We need the plate that closes the hub of a small three-rotor aircraft from above. Datum is the hub's centre, x toward the nose.

- M3 screws come up at (54.5, ±57.5), (−1, ±43) and (−50.5, ±19) mm, with 7 mm washers.
- Three 10 mm square arms lie against its underside. Two point 60° either side of the nose, with M3 screws 65 and 97.5 mm out. One points aft, with screws at 58 and 97.5 mm.
- A battery lies below, from x = 38.5 to 72.5. Its strap, 15 x 1 mm, passes up against its rear face.
- Two leads with plugs 8.9 x 2.5 mm pass at (−21, 24).
- A 48 mm square controller sits on top, centred at (−2, 0), turned 45°.

At its outer screw each front arm lifts the plate with 36 N and the tail arm with 28 N. The tail arm's inner screw pulls it down with 49 N. Dry use, ten a year.

A flat part with fourteen openings, ten times a year, suits laser cutting: a drawing is the only tooling. I use 3 mm plywood.

The outline is a triangle with three tabs that follow the arms. Its nose ends at x = 72, 0.5 mm short of the battery's front.

- The front tabs are 21 mm wide and run 6 mm past the outer screw. Their root lies 13 mm inside it, so the stress is 36 × 13 / (21 × 3²/6) = 15 MPa.
- The tail tab's root lies 25 mm inside its screw, so it is 28 mm wide: 28 × 25 / (28 × 3²/6) = 17 MPa. The section at its inner screw sees much the same.

Plywood is weaker across its face grain, so all three tabs need a proof pull. Three-ply birch won't do: across the grain it bears only about 11 MPa, less than any of the tabs sees. The sheet must be birch of five plies, which bears over 25 MPa across, cut with its face grain fore and aft.

Screw holes are 3.4 mm. The strap's slot is 23 x 2.5 mm, flush with the battery's rear face. The lead hole is 11 mm, since a plug measures about 9 mm corner to corner, and it just clears the controller's edge.

CAD program (FreeCAD, mm):

```python
"""Top plate."""

import math

import FreeCAD as App
import Part
from FreeCAD import Vector

PLY = 3
NOSE_X, NOSE_W = 72, 99
TAB_ROOT, TAB_TIP, TAB_W = 84.5, 103.5, 21  # front tabs, along their arms
TAIL_TAB_ROOT, TAIL_TAB_TIP, TAIL_TAB_W = 72.5, 107, 28
OUTER_SCREW, FRONT_INNER_SCREW, TAIL_INNER_SCREW = 97.5, 65, 58  # along the arms
POSTS = [(x, side * y) for x, y in ((54.5, 57.5), (-1, 43), (-50.5, 19)) for side in (1, -1)]  # screws beside the arms
M3_CLEAR = 3.4
SLOT_X, SLOT_L, SLOT_W = 37.25, 23, 2.5  # for the battery strap
LEAD_HOLE, LEAD_HOLE_D = (-21, 24), 11  # the receiver's plugs pass through here
LEFT, RIGHT, TAIL = 60, -60, 180


def polar(angle, along, across=0):
    a = math.radians(angle)
    return (along * math.cos(a) - across * math.sin(a), along * math.sin(a) + across * math.cos(a))


SPACED_SCREWS = [polar(TAIL, OUTER_SCREW), polar(LEFT, FRONT_INNER_SCREW), polar(RIGHT, FRONT_INNER_SCREW)]  # the tail arm's outer screw and the front arms' inner ones
BARE_SCREWS = [polar(LEFT, OUTER_SCREW), polar(RIGHT, OUTER_SCREW)]
HUB_SCREWS = POSTS + SPACED_SCREWS + BARE_SCREWS
TAIL_SCREW = polar(TAIL, TAIL_INNER_SCREW)


def hub_outline(tab_w):
    front = TAB_W / 2 - tab_w
    left = [(NOSE_X, NOSE_W / 2), polar(LEFT, TAB_ROOT, front), polar(LEFT, TAB_TIP, front), polar(LEFT, TAB_TIP, TAB_W / 2),
            polar(LEFT, TAB_ROOT, TAB_W / 2), (-TAIL_TAB_ROOT, TAIL_TAB_W / 2), (-TAIL_TAB_TIP, TAIL_TAB_W / 2)]
    points = [Vector(x, y, 0) for x, y in left + [(x, -y) for x, y in reversed(left)]]
    return Part.Face(Part.makePolygon(points + points[:1]))


def hole(position, diameter):
    return Part.makeCylinder(diameter / 2, PLY + 2, Vector(*position, -1))


def strap_slot():
    r, y = SLOT_W / 2, (SLOT_L - SLOT_W) / 2
    a, b = Vector(SLOT_X + r, -y, -1), Vector(SLOT_X + r, y, -1)
    c, d = Vector(SLOT_X - r, y, -1), Vector(SLOT_X - r, -y, -1)
    edges = [
        Part.LineSegment(a, b).toShape(),
        Part.Arc(b, Vector(SLOT_X, SLOT_L / 2, -1), c).toShape(),
        Part.LineSegment(c, d).toShape(),
        Part.Arc(d, Vector(SLOT_X, -SLOT_L / 2, -1), a).toShape(),
    ]
    return Part.Face(Part.Wire(edges)).extrude(Vector(0, 0, PLY + 2))


plate = hub_outline(TAB_W).extrude(Vector(0, 0, PLY))
holes = [hole(p, M3_CLEAR) for p in HUB_SCREWS + [TAIL_SCREW]]
holes.append(hole(LEAD_HOLE, LEAD_HOLE_D))
plate = plate.cut(holes + [strap_slot()])

result = plate
Part.show(result)
```
